Two nested wave springs push up on the lower bearing of our pump's spindle. Between springs and bearing we need a ring that passes on their force and limits how far the spindle can drop.

Take the underside of the bearing's outer ring as zero. That ring is 22 mm across and bears from 17.3 mm outward. It slides in a bush with a 22.01 mm bore, whose floor lies 2.6 mm below zero and has a 15 mm hole. The springs are 21.6 mm outside and 17.8 mm inside. They need 1.8 mm of height for their working force of 40 N, and reach their rated 60 N when pressed 0.3 mm further. The rotor's blades have 1.1 mm to the fixed vanes below them.

A nut 12 mm across spins in the middle at 60,000 rpm. An inrush of air can push the rotor down with at most 0.1 N/mm² × 7,390 mm² = 740 N. We build 1,000 pumps a year.

A flat washer would pass on the spring force but stop nothing, so this ring has a flange and a collar.

The flange is 0.8 mm thick, which leaves the springs their 1.8 mm. At 21.92 mm it is guided by the bush with 0.045 mm per side. The collar hangs 1.5 mm down inside the springs, 17.2 mm across, and clears them by 0.3 mm per side.

Its end stands 0.3 mm above the bush's floor. The spindle therefore lands after 0.3 mm, well before the blades have used their 1.1 mm, and the springs never pass their rated force.

The 15 mm bore clears the spinning nut by 1.5 mm. It leaves a collar wall of 1.1 mm with 56 mm² of end face, so the worst push gives 740/56 = 13 MPa there. Where the flange joins the collar, the shear is 740/(π × 17.2 × 0.8) = 17 MPa. Plain 304 carries both without hardening. The ring is turned from bar.

The model, in CadQuery:

```python
"""Stop ring. Lies between the wave springs and the lower outer ring; its collar lands in the bush before the blades reach the stators."""

import cadquery as cq

FIT = 0.04  # the flange's radius is this much smaller than the bearing's
LOW_OUTSIDE = 22
WAVE_H = 1.8
STOP_T = 0.8
STOP_BORE = 15
END_FLOAT = 0.3
SPRING_DOWN = -STOP_T - WAVE_H
STOP_OUT = [
    (STOP_BORE / 2 + 1.1, SPRING_DOWN + END_FLOAT),
    (STOP_BORE / 2 + 1.1, -STOP_T),
    (LOW_OUTSIDE / 2 - FIT, -STOP_T),
    (LOW_OUTSIDE / 2 - FIT, 0),
]
STOP_IN = [(STOP_BORE / 2, 0), (STOP_BORE / 2, SPRING_DOWN + END_FLOAT)]

ring = (
    cq.Workplane("XZ")
    .polyline(STOP_OUT + STOP_IN)
    .close()
    .revolve(360, (0, 0, 0), (0, 1, 0))
)

result = ring
```
